Two toothed pulleys in a robot's wrist each have a flange on one side only, and the belt must not walk off the other. Design the missing guide, one for each pulley: 800 a year. It goes on the pulley's 8 mm shaft, in a gap of 2 mm between the pulley's toothed end and the part behind it. That part is a 688 bearing's inner ring or a spacer, 10.5 mm across. In one place the bearing sits in another pulley, 27.5 mm across its teeth, whose end is level with the ring and which turns at a different speed. The belt's back runs at 30.9 mm diameter. It all runs dry, at up to 5,100 rpm.

The guide has to fill the 2 mm gap, so that the pulley is backed by the bearing, yet touch only the inner ring. So it is stepped: a hub 10.5 mm across and 1 mm high toward the bearing, then a disc 1 mm thick toward the belt. The step keeps the disc 1 mm away from the pulley that turns at its own speed.

At 32 mm across, the disc stands 0.55 mm above the belt's back, so it covers the belt's whole edge. The bore is 8.1 mm: it slides on by hand, and its neighbours, which turn with the shaft, carry it along, so it needs no key.

The only load is the belt's light side push. 6061 will do, turned complete off the bar.

The part in build123d (millimetres):

```python
"""Belt guide."""

from build123d import *

PULLEY_FLANGE = 32
PULLEY_HUB = 6
SHAFT_D, RING_FACE = 8, 10.5  # the small shafts, and what may bear on their bearings' inner rings
CARTRIDGE_END = 66
INNER_PULLEY_Y = CARTRIDGE_END + 1
LONG_GUIDE_L = INNER_PULLEY_Y + PULLEY_HUB - CARTRIDGE_END
GUIDE_PROFILE, LONG_GUIDE_PROFILE = ([(SHAFT_D + 0.1, 0), (RING_FACE, 0), (RING_FACE, end - 1), (PULLEY_FLANGE, end - 1), (PULLEY_FLANGE, end), (SHAFT_D + 0.1, end)] for end in (2, LONG_GUIDE_L))


def outline(points):
    """A sketch through the points, with their corners rounded or chamfered."""
    with BuildSketch() as sketch:
        Polygon(*[p[:2] for p in points], align=None)
        for u, v, *size in points:
            if size:
                corner = sketch.vertices().sort_by_distance((u, v, 0))[0]
                fillet(corner, size[0]) if size[0] > 0 else chamfer(corner, -size[0])
    return sketch.sketch


def half_section(profile):
    """The sketch of a profile of (diameter, z)."""
    return outline([(d / 2, *rest) for d, *rest in profile])


def turn(profile, plane=Plane.XY, mode=Mode.ADD):
    """Revolves a profile about the plane's z."""
    return revolve(plane.location * Plane.XZ.location * half_section(profile), Axis(plane.origin, plane.z_dir), mode=mode)


def drill(*patterns, on=Plane.XY):
    """Cuts patterns of holes; on is where their own planes are counted from."""
    for h in patterns:
        mouth = [(h.seat[0], 3), (h.seat[0], -h.seat[1]), (h.d, -h.seat[1])] if h.seat[0] else [(h.sink, 0), (h.d, (h.d - h.sink) / 2)] if h.sink else [(h.d, 0)]
        step = [(h.core, -h.depth), (h.core, -h.drilled)] if h.drilled > h.depth else []
        tip = (0, -h.drilled - (0 if h.through else 0.18 * h.core))
        tool = turn([(0, mouth[0][1]), *mouth, (h.d, -h.depth), *step, tip], mode=Mode.PRIVATE)
        with Locations(*[on.location * h.plane.location * Pos(u, v) for u, v in h.points]):
            add(tool, mode=Mode.SUBTRACT)


def turned(profile, *holes):
    """A piece off the lathe, with its holes."""
    with BuildPart() as piece:
        turn(profile)
        drill(*holes)
    return piece.part


result = turned(GUIDE_PROFILE)
```
